A canard model airplane has no central fin, so upturned wing tips help to keep it pointing into the wind. This is the starboard one; 1,500 a year are needed.

- It continues the wing tip: chord 87 mm, section 12 mm thick, camber 0.8%, trailing edge 3.2 mm thick. Datum: the tip's leading edge.
- Side area, seen from abeam: at least 75 cm².
- It may reach 74 mm outboard of the wing tip, which makes the airplane's span 1,120 mm.
- A plug-in plastic fitting joins it to the wing. The fitting's leg is 3 mm thick and 24 wide, centred 36.5 mm behind the datum, and runs up to 30 mm along the winglet. It will be bent to the winglet's middle surface and glued on from below.
- At 35 m/s and full sideslip it carries about 8 N, near the middle of its length.
- It should be light, and survive knocks in the car and on the grass.

Light, and forgiving of knocks, means moulded foam. It is moulded in navy, so it needs no paint.

From the wing tip the surface turns up on a 10 mm radius and then runs straight at 65°. Its middle surface ends 72 mm out and 142 mm up. The foam outside that brings the reach to about 74 mm, which uses up the 74 mm allowed outboard. The chord narrows from 87 mm to about 50 near the top, and the end is rounded. That gives some 87 cm² seen from abeam, over the 75 asked. The leading edge sweeps back and the trailing edge less so, which moves the area aft, where it steadies the airplane more.

The section thins from 12 mm to about 6 near the top, but the trailing edge stays 3.2 mm thick, because foam beads fill nothing thinner.

For the fitting, the foam below the middle surface is left out over a width of 24 mm, up to 30 mm along. The leg lies flat against the foam there, with 7 cm² of glue to take the 8 N.

CAD program (CadQuery, mm):

```python
"""Right winglet, drawn in its place on the airplane: x points outboard, y forward and z up. The datum, the wing tip's leading edge, is at (486, -353.5, 96)."""

import math
import cadquery as cq

WING_Z = 96  # chord plane of the wing
BELOW = 26
TIP_X = 486
WING = [(26, 169, 480, 38), (33, 184, 480, 31), (40, 196, 479, 26.5), (47, 208, 470, 24), (57, 222, 458, 22.5), (72, 240, 454, 21.5), (106, 269, 453.5, 19.5),
        (140, 297, 453, 18), (157, 310.5, 453, 17.6), (174, 317.5, 453, 17.3), (200, 321, 452, 16.8), (TIP_X, 353.5, 440.5, 11)]
CAMBER = 0.008
TRAILING_EDGE = 3.2  # foam fills no thinner edge
WINGLET = [(0, *WING[-1][1:]), (4, 356, 440.5, 10.7), (9.5, 360.5, 441, 10), (65, 385, 451.5, 8), (129.5, 413, 464, 5.6), (143.5, 419.5, 467, 5),
           (154.5, 428.5, 469, 4.4), (159.5, 439, 470, 3.8), (161.5, 449, 470.5, 3.2)]
CANT, WINGLET_BEND = 65, 10
TONGUE_S = 390
TONGUE_T = 3
LEG_W = 24
LEG_RUN = 30
WING_TIP = (TIP_X, -TONGUE_S, WING_Z)


def eased(rows, at):
    """The row at that value of the first column, on curves that pass through the rows and never overshoot them."""
    steps = [b[0] - a[0] for a, b in zip(rows, rows[1:])]
    rates = [[(v - u) / h for u, v in zip(a, b)] for a, b, h in zip(rows, rows[1:], steps)]
    slopes = [rates[0], *([2 * p * q / (p + q) if p * q > 0 else 0 for p, q in zip(a, b)] for a, b in zip(rates, rates[1:])), rates[-1]]
    k = min(max(sum(row[0] <= at for row in rows) - 1, 0), len(steps) - 1)
    h, t = steps[k], (at - rows[k][0]) / steps[k]
    return [(1 + 2 * t) * (1 - t) ** 2 * a + t * (1 - t) ** 2 * h * p + t * t * (3 - 2 * t) * b + t * t * (t - 1) * h * q
            for a, b, p, q in zip(rows[k], rows[k + 1], slopes[k], slopes[k + 1])]


def spaced(rows, count):
    """Rows at even steps along the surface, for a fair loft."""
    fine = [eased(rows, rows[0][0] + (rows[-1][0] - rows[0][0]) * k / 1000) for k in range(1001)]
    run = [0]
    for a, b in zip(fine, fine[1:]):
        run.append(run[-1] + math.hypot(b[0] - a[0], (abs(b[1] - a[1]) + abs(b[2] - a[2])) / 2))
    return [fine[min(sum(r <= run[-1] * k / count for r in run), 1000) if k else 0] for k in range(count + 1)]


def foil_half(u, thick, edge):
    """Half the thickness of a NACA four-digit section with a blunt trailing edge, at the share u of its chord; the wedge that blunts the edge adds to thick."""
    return 5 * thick * (0.2969 * math.sqrt(u) - 0.126 * u - 0.3516 * u ** 2 + 0.2843 * u ** 3 - 0.1036 * u ** 4) + edge / 2 * u


def foil_point(u, side, chord, thick, camber=CAMBER, edge=TRAILING_EDGE):
    return u * chord, side * foil_half(u, thick, edge) + 4 * camber * chord * u * (1 - u)


def foil_wire(place, *sizes):
    """A wing section, from the trailing edge round the nose and back; place turns (aft, up) into a point."""
    points = [place(*foil_point(1 - math.cos(math.pi * k / 24), math.copysign(1, k), *sizes)) for k in range(-12, 13)]
    return cq.Wire.assembleEdges([cq.Edge.makeSpline(points, parameters=list(range(len(points)))), cq.Edge.makeLine(points[-1], points[0])])


def winglet_path(run, up=0):
    """x and z from the wing tip of a point so far along the winglet and so far off its chord surface."""
    angle = min(run / WINGLET_BEND, math.radians(CANT))
    straight, c, s = run - angle * WINGLET_BEND, math.cos(angle), math.sin(angle)
    return (WINGLET_BEND - up) * s + straight * c, WINGLET_BEND - (WINGLET_BEND - up) * c + straight * s


def winglet_skin():
    def place(run, le):
        def point(aft, up):
            x, z = winglet_path(run, up)
            return cq.Vector(TIP_X + x, -le - aft, WING_Z + z)
        return point
    return cq.Solid.makeLoft([foil_wire(place(run, le), te - le, thick) for run, le, te, thick in spaced(WINGLET, 70)])


def under_winglet(run, start=0):
    """In XZ, everything that lies under the winglet's chord surface up to that run."""
    bend = WINGLET_BEND * math.radians(CANT)
    x, z = winglet_path(run)
    return (
        cq.Workplane("XZ", origin=WING_TIP)
        .moveTo(0, 0)
        .threePointArc(winglet_path(bend / 2), winglet_path(bend))
        .lineTo(x, z)
        .lineTo(x + 3 * TONGUE_T, z)
        .lineTo(x + 3 * TONGUE_T, -BELOW)
        .lineTo(start, -BELOW)
        .lineTo(start, 0)
        .close()
    )


def leg_pocket():
    return under_winglet(LEG_RUN, start=-2).extrude(LEG_W / 2, both=True)


def make_right_winglet():
    return cq.Workplane(obj=winglet_skin()).cut(leg_pocket())


result = make_right_winglet()
```
